- Needed: 40 a year, one under the nose of each drone.
- Job: hold two rods that brace the undercarriage, and a headlamp between them.
- Datum: underside of the body plate, midway between the rods; x across, y forward, z up; mm.
- Plate: two M3 screws from below at (±6, 11.1).
- Rods: 4 mm carbon tube, bonded, from (±20, 0), running down and 12 degrees backward. They start 2.9 along that line; another joint begins at 66.
- Lamp: 23 round, board 1.2 thick, bonded, facing forward square to the rods, its centre 41.5 down their line. Its lead arrives from behind.
- Load: under 15 g hangs here, so 1.5 N at 10 g.
- Dripping water and grit.

With 1.5 N to carry, stiffness and alignment matter more than strength. One PA12 print, sintered, sets the rods' 12 degree slope and the lamp's aim together, with no bracket to adjust.

A 52 x 23 mm flange, 3 mm thick, lies against the plate and takes both screws. Two 8 mm sleeves run from it for 58 mm. That carries them just past the lamp cup's lower edge at 55 mm, and leaves 8 mm before the next joint. Their 4.3 mm bores leave room for epoxy.

A panel 2.2 mm thick joins the sleeves, with a rounded opening above the lamp. The lamp sits in a cup 27 mm across and 7 deep, in a 23.4 mm recess as deep as its board. Behind the board an 18 mm hollow gives the solder joints room, and a 4 mm hole lets the lead out at the back. That hole slopes down toward the lamp and the lead doesn't fill it, so left open it would let water run in to the solder joints. It is therefore filled round the lead, from behind, with neutral-cure silicone when the lamp is bonded in.

CAD program (FreeCAD, mm):

```python
"""Lamp hanger."""

import FreeCAD as App
import Part
from FreeCAD import Vector
from math import cos, radians, sin

X = Vector(1, 0, 0)
Z = Vector(0, 0, 1)
M3_CLEAR = 3.4
LEAD_IN = 0.5
ROD_BORE = 4.3
SOCKET_D = 9
ARM_ANGLE = 40
ARM_Z = 114
PLATE_T = 2.5
PLATE_Z = ARM_Z - PLATE_T
LEG_R = 217
TIE_Z = 25
TIE_OFF = 9
STAY_HALF = 20
HANGER_TILT = 12
HANGER_L = 58
HANGER_LAMP = 41.5
HANGER_FLANGE = 3
HANGER_SCREW = Vector(6, 178, PLATE_Z - HANGER_FLANGE)
ROUND_LAMP_D = 23
CUP_D = 27
CUP_H = 7
LAMP_BOARD_T = 1.2


def polar(r, angle, z=0):
    return Vector(r * cos(radians(angle)), r * sin(radians(angle)), z)


def on_arm(r, z=0, across=0):
    return polar(r, ARM_ANGLE, z) + polar(across, ARM_ANGLE + 90)


TIE = on_arm(LEG_R, TIE_Z) + Vector(TIE_OFF, TIE_OFF, 0)  # from the drone's centre, at floor level; the rods' lower joint lies at this y and z
END_TIE = Vector(0, TIE.y, TIE_Z)
HANGER_WAY = Vector(0, sin(radians(HANGER_TILT)), cos(radians(HANGER_TILT)))
HANGER_AT = END_TIE + HANGER_WAY * ((PLATE_Z - TIE_Z) / HANGER_WAY.z)


def barrel(start, way, d, a, b):
    """A cylinder on the line through start, from a to b along way."""
    return Part.makeCylinder(d / 2, b - a, start + way * a, way)


def taper(start, way, d0, d1, a, b):
    return Part.makeCone(d0 / 2, d1 / 2, b - a, start + way * a, way)


def socket(start, way, a, b, d=SOCKET_D):
    """The outside of a socket, with a chamfered mouth at b."""
    return [barrel(start, way, d, a, b - 0.8),
            taper(start, way, d, d - 1.6, b - 0.8, b)]


def bore(start, way, a, b, d=ROD_BORE):
    """A bore with a lead-in at its mouth b."""
    return [barrel(start, way, d, a, b),
            taper(start, way, d, d + 2 * LEAD_IN, b - LEAD_IN, b)]


def lamp_seat(face, out, outline, window):
    """The recess for a small lamp's board, and the opening behind it for its leads."""
    return [barrel(face, out, d, -depth, depth)
            for d, depth in ((outline, LAMP_BOARD_T), window)]


def rounded_box(width, depth, height, radius, y, z):
    """A box with rounded upright edges, centred on x = 0 and y, from z up."""
    box = Part.makeBox(width, depth, height, Vector(-width / 2, y - depth / 2, z))
    upright = [e for e in box.Edges if e.BoundBox.ZLength > height / 2]
    return box.makeFillet(radius, upright)


ROUND_SEAT = ROUND_LAMP_D + 0.4
HANGER_OUT = X.cross(HANGER_WAY) * -1
HANGER_FACE = HANGER_WAY * -HANGER_LAMP + HANGER_OUT * CUP_H
DOWN = HANGER_WAY * -1
INWARD = HANGER_OUT * -1
length = HANGER_L

plate = rounded_box(2 * STAY_HALF + 12, 23, HANGER_FLANGE, 4, 4.5, -HANGER_FLANGE)
solids = []
for s in (-1, 1):
    solids += socket(X * (s * STAY_HALF), DOWN, 1.5, length, SOCKET_D - 1)

# the web between the sockets, drawn flat with y down the rods
web = Part.makeBox(2 * STAY_HALF, length - 2.5, 2.2, Vector(-STAY_HALF, 1.5, -1.1))
web = web.cut(rounded_box(22, 17, 6, 7, 15, -3))
web.Placement = App.Placement(Vector(), App.Rotation(X, -90 - HANGER_TILT))
solids.append(web)
solids.append(barrel(HANGER_FACE, INWARD, CUP_D, 0, CUP_H))

cuts = lamp_seat(HANGER_FACE, HANGER_OUT, ROUND_SEAT, (ROUND_LAMP_D - 5, CUP_H - 1.5))
cuts.append(barrel(HANGER_FACE, INWARD, 4, 0, 12))  # for the lead, and sealed round it with silicone
for s in (-1, 1):
    cuts += bore(X * (s * STAY_HALF), DOWN, -2, length)
    cuts.append(barrel(Vector(s * HANGER_SCREW.x, HANGER_SCREW.y - HANGER_AT.y, 0), Z * -1, M3_CLEAR, 0, HANGER_FLANGE))

part = plate.multiFuse(solids).removeSplitter()
for tool in cuts:
    part = part.cut(tool)

result = part.removeSplitter()
Part.show(result)
```
